- Job: top, back and bottom of the case of a mains power strip, hung by its ends on screws 740 mm apart.
- Datum: x = 0 at the seam between two front panels, y = 0 at the front face and rising to the back, z = 0 at mid-height.
- End walls: outer faces at x = -411 and 279; 57.6 mm over their flanges, back edge at y = 68.6.
- Front panels: 57.2 mm over their lips, with M3 nuts in both lips at y = 8.2, x = -363, -258, -153, -48, 18 and 261.
- Supply board: rear face at y = 64, M3 points at x = 118 and 230, z = ±22. Cable clips: M3 at x = 45 and 95, z = -7.
- M4 earth terminal at x = 266, z = -19.
- A beeper above the bottom, at x = 55, y = 28, must be heard.
- Room: 70 mm in z, and back to y = 73.
- Load: 100 N toward the back at mid-length. Mass: 1.5 kg at most.
- 3,000 a year, indoors.

One channel with two bends gives all three sides without a seam. I make it of galvanised steel, 1.2 mm, punched on a turret and bent on a brake. It weighs about 1.3 kg; 2 mm sheet would weigh 2.1 kg and miss the limit.

Outside it is 60 x 70 mm, so 57.6 mm remains inside: the end walls fit, and the panels have 0.2 mm of play a side. As a beam it is barely loaded: 100 x 740 / 4 = 18,500 N·mm on a section modulus of about 2,800 mm³ is 7 MPa.

The twelve panel screws are countersunk, 5 mm across and 0.8 mm deep, which leaves 0.4 mm of straight hole. Six 4.2 mm holes in the back take self-clinching standoffs, and a 4 mm hole takes the earth stud. Fifteen 2.5 mm holes let the beeper out and keep fingers away. Powder coat follows the welding of the end walls, with the earth point masked.

The model, in CadQuery:

```python
"""Body."""

import cadquery as cq

LEFT, RIGHT, HEIGHT, DEPTH = -411, 279, 60, 70
T = 1.2
R = 1.2
HALF = HEIGHT / 2
INSIDE = HALF - T
SCREW_Y, SINK_D, M3_CLEAR = 8.2, 5, 3.4
SOCKET_SCREWS = [LEFT / 2 + 105 * (i - 1.5) for i in range(4)]
CONTROL_SCREWS = [18, RIGHT - 18]
STANDOFF_D = 4.2
STUD_AT, STUD_D = (266, -19), 4  # earth stud in the back
SOUND_HOLES, SOUND_D = [(55 + x, 28 + y) for x in (-10, -5, 0, 5, 10) for y in (-5, 0, 5)], 2.5  # in the bottom, under the beeper
SUPPLY_X = 174
SUPPLY_HOLES = [(x, y) for x in (-56, 56) for y in (-22, 22)]
CLIPS = [(95, -7), (45, -7)]
BACK_HOLES = [(SUPPLY_X + x, z) for x, z in SUPPLY_HOLES] + CLIPS


def block(depth, height, r):
    """Full-length block with its two long back edges rounded."""
    return (
        cq.Workplane("XY", origin=(LEFT, 0, 0))
        .box(RIGHT - LEFT, depth, height, centered=(False, False, True))
        .edges("|X and >Y")
        .fillet(r)
    )


body = block(DEPTH, HEIGHT, R + T).cut(block(DEPTH - T, 2 * INSIDE, R))

for side in (1, -1):
    face = cq.Plane(origin=(0, SCREW_Y, side * HALF), xDir=(1, 0, 0), normal=(0, 0, side))
    body = (
        body.copyWorkplane(cq.Workplane(face))
        .pushPoints([(x, 0) for x in SOCKET_SCREWS + CONTROL_SCREWS])
        .cskHole(M3_CLEAR, SINK_D, 90, depth=T)
    )

body = (
    body.copyWorkplane(cq.Workplane("XZ", origin=(0, DEPTH, 0)))
    .pushPoints(BACK_HOLES)
    .circle(STANDOFF_D / 2)
    .pushPoints([STUD_AT])
    .circle(STUD_D / 2)
    .cutBlind(T)
)

body = (
    body.copyWorkplane(cq.Workplane("XY", origin=(0, 0, -INSIDE)))
    .pushPoints(SOUND_HOLES)
    .hole(SOUND_D, T)
)

result = body
```
